This panel closes the left end of a TV cabinet and is one wall of its open player bay.

Positions are on the inner face: d from the finished front edge, h from the lower edge, mm.
- Cabinet bottom: 16 thick, butts against the face from h = 0 to 16. Its end has cams for bolts (5 mm holes) at d = 79 and 367, and 8 x 30 dowels in 20 mm deep holes at d = 47, 223 and 399.
- Cabinet top: lies on the upper edge at h = 324. Cam bolts reach 24 down from it, and dowels 18, at the same d, 8 from the inner face. The cams are 15 across and 12 high.
- Back: 3 mm sheet, front face at d = 433, enters 5.5 deep from h = 10 up. The case ends at d = 446.
- Shelf: 5 mm pins, 7.5 long, at d = 73 and 393. The facing wall has them at h = 130, 162 and 194.
- Front edge gets a 2 mm wood strip.
- Loads: up to 400 N from the top, up to 45 N on a pin.

Nearly everything meets this panel on its inner face, so it is routed from that side in one set-up and then bored in its top edge. It is 16 mm MDF, veneered in oak on both faces, with the grain upright. The board is 444 x 324; the front strip makes it 446 deep.

The cams for the top sit in 15.2 mm bores, 12.5 deep and 24 below the edge. That leaves 3.5 mm of board, so nothing shows outside. An 8 mm hole from the edge lets each bolt in, and three dowels beside them carry the shear.

Holes for the bottom's bolts and dowels are 12 deep, 8 mm above the lower edge. The groove for the back is 3.4 wide and 6 deep and runs right through, so the sheet can slide down from above before the top goes on. Six pin holes, 9.5 deep, give the shelf its three heights. The finish is lacquer.

The part in CadQuery (millimetres):

```python
"""Left side.

The origin is the middle of the inner face, front strip included: d = x + 223, h = y + 162, and z points into the bay.
"""

import cadquery as cq

DEPTH, HEIGHT = 450, 500
BOARD = 16
EDGING = 2
OVERHANG = 2  # of the top, all round
LEG_H = 160
BACK_T, BACK_INSET = 3, 13  # the back, and its inner face from the rear edges
GROOVE, GROOVE_PLAY = 6, 0.4  # depth, extra width
DIVIDER_D = 400  # set back from the front edge
LOWER_BAY_H = 145
GRID, PIN_SPAN = 32, 320  # 32 mm system
SPOON_T = 2
SIDE_CAMS, SIDE_DOWELS = (-144, 144), (-176, 0, 176)  # a driver reaches the lower cams between the legs
CAM_D = 15
CAM_PLAY = 0.2
CAM_BORE = 12.5
CAM_REACH = 24
BOLT_PILOT, EDGE_HOLE = 5, 8
DOWEL_D = 8
FACE_DEPTH = 12
EDGE_DEPTH = 20
PIN_D = 5
PIN_DEPTH = 9.5
CASE_D = DEPTH - 2 * OVERHANG
FLOOR_Z, ROOF_Z = LEG_H + BOARD, HEIGHT - BOARD
BACK_Y = CASE_D / 2 - BACK_INSET
BACK_SLOT = BACK_T + GROOVE_PLAY
GROOVE_Y = BACK_Y + BACK_SLOT / 2
DIVIDER_Y = BACK_Y - DIVIDER_D / 2
SHELF_Z = FLOOR_Z + LOWER_BAY_H

SIDE_H = ROOF_Z - LEG_H
BOTTOM_Y = (BOARD - SIDE_H) / 2  # mid thickness of the bottom board
CAM_Y = SIDE_H / 2 - CAM_REACH
PIN_Y = SHELF_Z + SPOON_T / 2 - (LEG_H + ROOF_Z) / 2
PIN_HOLES = [(DIVIDER_Y + x, PIN_Y + k * GRID) for x in (-PIN_SPAN / 2, PIN_SPAN / 2) for k in (-1, 0, 1)]

# The board is cut square, and smaller by its edging.
side = cq.Workplane("XY", origin=(EDGING / 2, 0, -BOARD)).box(
    CASE_D - EDGING, SIDE_H, BOARD, centered=(True, True, False)
)

# Inner face: groove for the back, cams, cam bolts, dowels and shelf pins
side = (
    side.copyWorkplane(cq.Workplane("XY"))
    .moveTo(GROOVE_Y, 0)
    .rect(BACK_SLOT, HEIGHT)
    .cutBlind(-GROOVE)
    .pushPoints([(x, CAM_Y) for x in SIDE_CAMS])
    .circle((CAM_D + CAM_PLAY) / 2)
    .cutBlind(-CAM_BORE)
    .pushPoints([(x, BOTTOM_Y) for x in SIDE_CAMS])
    .circle(BOLT_PILOT / 2)
    .cutBlind(-FACE_DEPTH)
    .pushPoints([(x, BOTTOM_Y) for x in SIDE_DOWELS])
    .circle(DOWEL_D / 2)
    .cutBlind(-FACE_DEPTH)
    .pushPoints(PIN_HOLES)
    .circle(PIN_D / 2)
    .cutBlind(-PIN_DEPTH)
)

# Upper edge: cam bolts and dowels of the top
side = (
    side.copyWorkplane(cq.Workplane("XZ", origin=(0, SIDE_H / 2, -BOARD / 2)))
    .pushPoints([(x, 0) for x in SIDE_CAMS])
    .circle(EDGE_HOLE / 2)
    .cutBlind(CAM_REACH)
    .pushPoints([(x, 0) for x in SIDE_DOWELS])
    .circle(DOWEL_D / 2)
    .cutBlind(EDGE_DEPTH)
)

result = side
```
